Design the insulating end piece on which a motor coil turns round the end of its stator tooth. From the motor's axis, the tooth is 14 mm wide and the winding space runs from 53.5 to 71 mm; a 3 mm hole in the stack's end lies at 74 mm, the bore is 102 mm across and must stay free, and teeth repeat every 30°. A 0.5 mm slot liner covers the tooth's sides and stands 2 mm out of the stack at each end. The coil of 0.85 mm wire stands up to 10 mm above the stack at its inner end and 14 mm at its outer end, pulls inward on the piece while a needle winds it, and runs hot, near 120 °C. At the rear a flat ring-shaped circuit board rests on these pieces, clear of the coils. Both ends of twelve teeth make 240,000 pieces a year.

The coil must turn the corner without touching iron and must not slide off either end. That gives a saddle between two cheeks, moulded in flame-retardant PBT with 30% glass, which stays stiff in the heat.

The saddle is as wide as the tooth and 4 mm high, with 2 mm radii so that the wire doesn't kink. The liners reach up its sides to where the radii begin, so the wire passes from saddle to liner and never meets the tooth. Both cheeks are 2 mm thick. The inner one is 10 mm high, like the coil there, and begins 51.5 mm from the axis, clear of the bore. The outer one is 15.5 mm high: it tops the coil by more than 1 mm, so the board rests on the cheeks. At 35 mm wide it leaves 3 mm to the next one.

A tapered peg, 2.8 to 2.5 mm thick and 4 mm long, drops into the stack's hole from an ear behind the outer cheek. With 0.2 mm of play it only places the piece; a drop of glue on the stack's end holds it until the winding clamps it. The piece parts at the face on the stack, and the cheeks have 1° of draft.

CAD program (FreeCAD, mm):

```python
"""Tooth insulator. A saddle between two cheeks, on the end of the tooth along y."""

import math

import FreeCAD as App
import Part
from FreeCAD import Vector

TOOTH_W = 14
SHOE_Y = 53.5
YOKE_Y = 71
PEG_D = 3
PEG_Y = 74
PEG_L = 4
SADDLE_H, SADDLE_R, CHEEK_T, EAR_W = 4, 2, 2, 6
INNER_CHEEK_W, INNER_CHEEK_H, OUTER_CHEEK_W, OUTER_CHEEK_H = 20, 10, 35, 15.5
TAPER = math.tan(math.radians(1))
UP = Vector(0, 0, 1)


def cheek_outline(y, width, z):
    """The rounded rectangle of a cheek at height z, drawn in by the taper."""
    radius = CHEEK_T / 4 - z * TAPER
    dx = width / 2 - CHEEK_T / 4
    dy = CHEEK_T / 4
    centres = [(dx, y + dy), (-dx, y + dy), (-dx, y - dy), (dx, y - dy)]
    arcs = [
        Part.makeCircle(radius, Vector(cx, cy, z), UP, 90 * i, 90 * (i + 1))
        for i, (cx, cy) in enumerate(centres)
    ]
    edges = []
    for arc, following in zip(arcs, arcs[1:] + arcs[:1]):
        start = arc.valueAt(arc.LastParameter)
        end = following.valueAt(following.FirstParameter)
        edges += [arc, Part.makeLine(start, end)]
    return Part.Wire(edges)


def ear_outline(z):
    """The round-ended ear at height z, drawn in by the taper."""
    radius = EAR_W / 2 - z * TAPER
    back = YOKE_Y + CHEEK_T / 2 + z * TAPER
    corners = [
        Vector(-radius, PEG_Y, z),
        Vector(-radius, back, z),
        Vector(radius, back, z),
        Vector(radius, PEG_Y, z),
    ]
    edges = [Part.makeCircle(radius, Vector(0, PEG_Y, z), UP, 0, 180)]
    edges += [Part.makeLine(a, b) for a, b in zip(corners, corners[1:])]
    return Part.Wire(edges)


cheeks = []
for y, width, height in ((SHOE_Y - CHEEK_T / 2, INNER_CHEEK_W, INNER_CHEEK_H), (YOKE_Y + CHEEK_T / 2, OUTER_CHEEK_W, OUTER_CHEEK_H)):
    cheeks.append(Part.makeLoft([cheek_outline(y, width, 0), cheek_outline(y, width, height)], True, True))

saddle = Part.makeBox(TOOTH_W, YOKE_Y - SHOE_Y + CHEEK_T, SADDLE_H, Vector(-TOOTH_W / 2, SHOE_Y - CHEEK_T / 2, 0))
top_sides = [
    e for e in saddle.Edges
    if abs(e.CenterOfMass.x) > TOOTH_W / 2 - 0.01 and e.CenterOfMass.z > SADDLE_H - 0.01
]
saddle = saddle.makeFillet(SADDLE_R, top_sides)

ear = Part.makeLoft([ear_outline(0), ear_outline(CHEEK_T)], True, True)
peg = Part.makeCone(PEG_D / 2 - 0.25, PEG_D / 2 - 0.1, PEG_L, Vector(0, PEG_Y, -PEG_L))

result = saddle.multiFuse(cheeks + [ear, peg]).removeSplitter()
Part.show(result)
```
